- Carries two things behind a robot joint's circuit board: the bearing that steadies a slow cable tube, and the read head of an encoder. Loads are a few newtons.
- Datum: the tube's axis; 0° points to the joint's side port; z = 0 is the top of four posts.
- Posts: M3 threads on a 51 mm radius at 45°, 135°, 225° and 315°. The studs of four more posts screw into them from above.
- Bearing cup: 30 mm across, bonded in; it must end up true to the tube.
- Read head: hangs below on two M2 screws, 21 mm out at 180° and 5 mm to each side.
- At 90°, 34.5 mm out, a 5 mm brake plunger must move freely and stay within reach from above. Its top travels from 0.5 to 3.5 mm above z = 0.
- At 270° two screw heads, 5.5 mm across, rise past z = 0, 35 mm out and 10.4 mm to each side.
- Wires rise from plugs between -38° and 38°, about 46 mm out.
- Room: a 110 mm circle. Dry, under a cover.
- 4,500 a year.

Everything this plate does lies in one plane and the loads are small, so it is a flat laser-cut blank of 1.5 mm 5052-H32, tumbled to take off the burr. There are no bends or threads.

The outline starts as a 108.8 mm disc and loses what is in the way. A bay outside 40.5 mm radius, from -40.5° to 40.5°, lets the wires up. A 36 mm wide slot from 31 mm outward clears the encoder's screw heads by 1.25 mm on the inside. The outline's corners get 2 mm radii.

The bearing's position matters most, and the posts are not accurate enough to set it. So the post holes are 3.4 mm for M3: the plate first centres itself on the tube, and then the posts are tightened. The centre hole is 30.2 mm, which leaves 0.1 mm all round for the cup's adhesive. A 7 mm hole lets the brake plunger through with 1 mm to spare all round, and gives access to it.

CAD program (build123d, mm):

```python
"""Large rear plate."""

import math
from types import SimpleNamespace
from build123d import *

SHOULDER_SIDE = 135.85  # upper arm beside axis 1
CLEAR = {2: 2.4, 3: 3.4, 4: 4.5, 5: 5.5, 6: 6.6, 8: 8.5}
POST_LOW = 12
POST_HIGH = 18
POST_TOP = 6
POST_SENSOR = 20
BOARD = 1.6
REAR_PLATE = 1.5
PILOT_HIGH = 6
NOSE_GAP = 0.4
PIN_FLOOR = 1.2
STAR_ABOVE = 5.7
FRICTION_WASHER = 0.5
LINING = 0.5
CLUTCH_SPRING = 2.2
CLUTCH_SHIM = 1
SENSOR_HIGH = 10
CUP_WALL, CUP_RELIEF, CUP_LID, CUP_BOND = 1.5, 1.1, 0.8, 0.1  # the cup of the cable tube's bearing
GROMMET_RIM = 0.7
WIRE_TIE_HEAD = (2.4, 3.2, 3)
READ_HEAD_SCREWS = 5


def joint_sizes(**given):
    """A joint's own sizes, and the heights along its axis that follow from them."""
    s = SimpleNamespace(**given)
    s.end = s.seam - s.out  # the housing's mouth
    s.gear_front = s.flange - s.out
    s.cam_front = s.gear_front + NOSE_GAP + s.clip_land
    s.gear_back = s.gear_front + s.gear_long
    s.shoulder = s.gear_back + s.adapter
    s.adapter_top = s.shoulder + 1.2
    s.stack_from = s.adapter_top + 1 + s.winding
    s.stack_to = s.stack_from + s.stack
    s.ceiling = s.stack_to + s.winding + 3
    s.deck = s.ceiling + s.deck_thick
    s.star = s.deck + STAR_ABOVE
    s.brake = s.star - LINING - FRICTION_WASHER
    s.shim = s.brake - CLUTCH_SPRING - CLUTCH_SHIM
    s.clip = s.star + s.star_thick + LINING + 2 * FRICTION_WASHER
    s.board = s.deck + POST_LOW
    s.board_top = s.board + BOARD
    s.disc = s.deck + POST_SENSOR + SENSOR_HIGH / 2
    s.plate = s.board_top + POST_HIGH
    s.cap_seat = s.plate + REAR_PLATE + POST_TOP
    s.pin_r = s.star_r + 2
    s.pin_floor = s.ceiling + PIN_FLOOR
    s.well = s.gear_front - s.seal[2]
    s.tube_from = -s.out - PILOT_HIGH + 1
    s.tube_to = s.plate + s.tube_bearing[2]
    s.cup_top = s.tube_to + CUP_RELIEF + CUP_LID
    s.tie = s.cup_top + GROMMET_RIM - s.tie_sunk + WIRE_TIE_HEAD[2] / 2
    s.screws = [360 * k / s.bosses for k in range(s.bosses) if k % (s.bosses // 2)]  # port screw at 0, guide pin at 180
    s.gear_angles = [s.gear_start + 360 * k / s.gear_screws for k in range(s.gear_screws)]
    s.socket_thread = s.screw_long - 2
    s.gear_thread = (2 * s.m + 0.6, 1.6)  # depth, and pitches drilled beyond it
    s.tilt = math.tan(math.radians(s.slant))
    return s


LARGE = joint_sizes(
    name="Large", r=58, port=66.65, out=SHOULDER_SIDE - 66.65, seam=8, top=68.5, rim=45.5, slant=13, crown=12, label=False,
    m=4, bosses=12, screw_r=51, screw_long=12, washer=8.2, washer_thick=0.8, hexagon=7, hexagon_high=2.8, twist=9,
    posts=(45, 135, 225, 315), post_r=51, ear=4.5, flange_rim=3.5,
    wall=3.5, lip_wall=2.4, boss=3.7, pillar=12, ledge=4, window=(23, 17), deck_thick=8.5, web=5,  # casting
    flange=5, pilot_r=46, grease_r=27, adapter=4, tube_r=10, tube_wall=1.5, tube_step=1, tube_bearing=(10, 13.5, 4),
    gear_r=55, gear_long=34, spline_r=42.5, spline=10, pitch_r=31.6, hat_r=42, roller_r=43.5, roller=5, rollers=36,  # size 25
    gear_screws=12, gear_start=15, fixed_r=51, fixed_long=35, output_screws=16, output_r=38.5, output_long=25, cord=1.5, cam=12,
    stator_r=42.5, stack=23, winding=5, gap_r=31.5, rotor_r=25.5, stack_rim=2.2,
    bearing=(15, 21, 7), waves=5, wave_thick=0.5, collar_r=16.75, shaft_r=14, shaft_bore=12, flat=13.2,
    clip_groove=14.3, cam_groove=13.3, clip_size=(1.5, 4.7, 3.2), clip_land=2.1,  # DIN 471
    seal=(13, 17, 4), nose_bore=11.25, clutch_spring=(15.5, 0.4, 4.5), shim_r=21, tie_sunk=1.7, wire_grip=3.5, flat_tight=0.5,
    star_r=32.5, star_thick=2, star_arms=4, star_arm=(5.5, 2.5, 4), friction_r=19, disc_r=28, magnet_r=16,
    sensor_at=270, brake_at=90, head_at=180, head_plug=(38, 158), board_r=54, board_bore=20,
    plug_r=46, bus_at=-34, power_at=(-4, 10.5), motor_at=28.5, notch_at=-20, notch=(12, 9), lead_slot=(20, 10), power_pitch=5.5, motor_pitch=5, wire=2.2,
)


def polar(r, degrees, *z):
    return (r * math.cos(math.radians(degrees)), r * math.sin(math.radians(degrees)), *z)


def read_head_screws(s):
    return [tuple((Rot(0, 0, s.head_at) * Pos(s.magnet_r + 5, y)).position)[:2] for y in (-READ_HEAD_SCREWS, READ_HEAD_SCREWS)]


def rear_plate_outline(s):
    ear, bay = s.posts[0] - s.ear, s.plug_r - 5.5
    with BuildSketch() as plugs:
        Polygon((0, 0), polar(2 * s.r, -ear), (2 * s.r, 0), polar(2 * s.r, ear), align=None)
        Circle(bay, mode=Mode.SUBTRACT)
    with BuildSketch() as plate:
        Circle(s.post_r + 3.4)
        add(plugs.sketch, mode=Mode.SUBTRACT)
        with Locations(Rot(0, 0, s.sensor_at) * Pos(s.disc_r + 3, 0)):
            Rectangle(s.r, 36, align=(Align.MIN, Align.CENTER), mode=Mode.SUBTRACT)
        fillet([v for v in plate.vertices() if abs(v.Y) > 0.01], 2)
        Circle(s.tube_bearing[1] + CUP_WALL + CUP_BOND, mode=Mode.SUBTRACT)
        with Locations(*[polar(s.post_r, a) for a in s.posts]):  # the plate centres itself on the cable tube before the posts are tightened
            Circle(CLEAR[3] / 2, mode=Mode.SUBTRACT)
        with Locations(polar(s.pin_r, s.brake_at)):  # the brake is freed by hand through here
            Circle(3.5, mode=Mode.SUBTRACT)
        with Locations(*read_head_screws(s)):
            Circle(CLEAR[2] / 2, mode=Mode.SUBTRACT)
    return plate.sketch


s = LARGE

with BuildPart() as plate:
    extrude(rear_plate_outline(s), amount=REAR_PLATE)

result = plate.part
```
